In a robot's forearm joint, two bearings share the load: the one inside a reducer and a separate crossed roller ring in front of it. A piece is needed between the reducer's output and the ring's inner race. If its thickness is wrong, the bearings pull on each other.

Measured forward from the reducer's output face:

- Output: 84 mm across, standing 8 mm clear of its fixed flange; eight M5 threads on a 72 mm circle.
- Fixed screw heads round it: 4 mm high on that flange, reaching in to 95 mm diameter.
- Inner race: bore 80, outside about 98, back face nominally at 4 mm. The true step differs from one assembly to the next.
- A hub in front clamps the race, stops 0.1 mm short of this piece and is screwed through it into the output.
- Wires and a 23 mm tube pass through the middle.
- Torque up to 50 N m, besides the forearm's tilt.

The true step is known only once the parts are together, so this is a plain turned ring whose front is faced to the measured size, nominally 4 mm. C45 steel keeps that size under the clamping screws. Turned to 4 mm, the ring would have nothing to face off where the step is larger, and would fall short of the race by the difference. So it is first turned 4.5 mm thick there, and faced once the step is measured: by 0.5 mm at the nominal step. That takes the front's chamfers off too, so its edges are broken again.

A skirt 2.5 mm long, bored 84.04, slips over the output and centres the ring. It ends 1.5 mm short of the fixed screw heads. The outside is 92 mm: it backs the race over 6 mm of radius, yet stays inside the race's own rim and clears the heads by 1.5 mm. Eight 5.5 mm holes let the hub's screws through. The 56 mm bore leaves the middle open and still keeps 5 mm of steel inside the screws' holes. The hub doesn't touch that steel: the screws' pull reaches the ring through the race.

The part in FreeCAD (millimetres):

```python
"""Roll spacer. Z points forward, and the reducer's output face is at z = 1."""

import math
import FreeCAD as App
import Part
from FreeCAD import Vector

PZ = Vector(0, 0, 1)
LEAD_IN = 0.5
PLAY = 0.04
CLEAR = {3: 3.4, 4: 4.5, 5: 5.5, 6: 6.6, 8: 9, 10: 11, 12: 13.5, 16: 18}


def ring(centre, circle, count, start=0):
    turns = [math.radians(start + 360 * k / count) for k in range(count)]
    return [centre + Vector(circle / 2 * math.cos(t), circle / 2 * math.sin(t), 0) for t in turns]


ROLL_OUTPUT = 84
ROLL_OUTPUT_CIRCLE = 72
ROLL_SEAT = -17
ROLL_FACE = ROLL_SEAT + 18
ROLL_BEARING_Z = 5
FACING = 0.5  # spare thickness: the front is faced to the measured step, nominally back to ROLL_BEARING_Z
SPACER_FRONT = ROLL_BEARING_Z + FACING
INNER_SHOULDER = 92
SPACER_BACK = ROLL_FACE - 2.5
SPACER_BORE = 56

# Points (radius, z) along the outside and the inside, with a chamfer on each corner that stands out
outer = INNER_SHOULDER / 2
recess = (ROLL_OUTPUT + PLAY) / 2
bore = SPACER_BORE / 2
outside = [
    (outer - LEAD_IN, SPACER_BACK),
    (outer, SPACER_BACK + LEAD_IN),
    (outer, SPACER_FRONT - LEAD_IN),
    (outer - LEAD_IN, SPACER_FRONT),
]
inside = [
    (recess + LEAD_IN, SPACER_BACK),
    (recess, SPACER_BACK + LEAD_IN),
    (recess, ROLL_FACE),
    (bore + LEAD_IN, ROLL_FACE),
    (bore, ROLL_FACE + LEAD_IN),
    (bore, SPACER_FRONT - LEAD_IN),
    (bore + LEAD_IN, SPACER_FRONT),
]
points = [Vector(r, 0, z) for r, z in outside + inside[::-1]]
half_section = Part.Face(Part.makePolygon(points + points[:1]))
piece = half_section.revolve(Vector(0, 0, 0), PZ, 360)

drills = [
    Part.makeCylinder(CLEAR[5] / 2, SPACER_FRONT - ROLL_FACE + 2, spot, PZ)
    for spot in ring(Vector(0, 0, ROLL_FACE - 1), ROLL_OUTPUT_CIRCLE, 8)
]

result = piece.cut(drills)
Part.show(result)
```
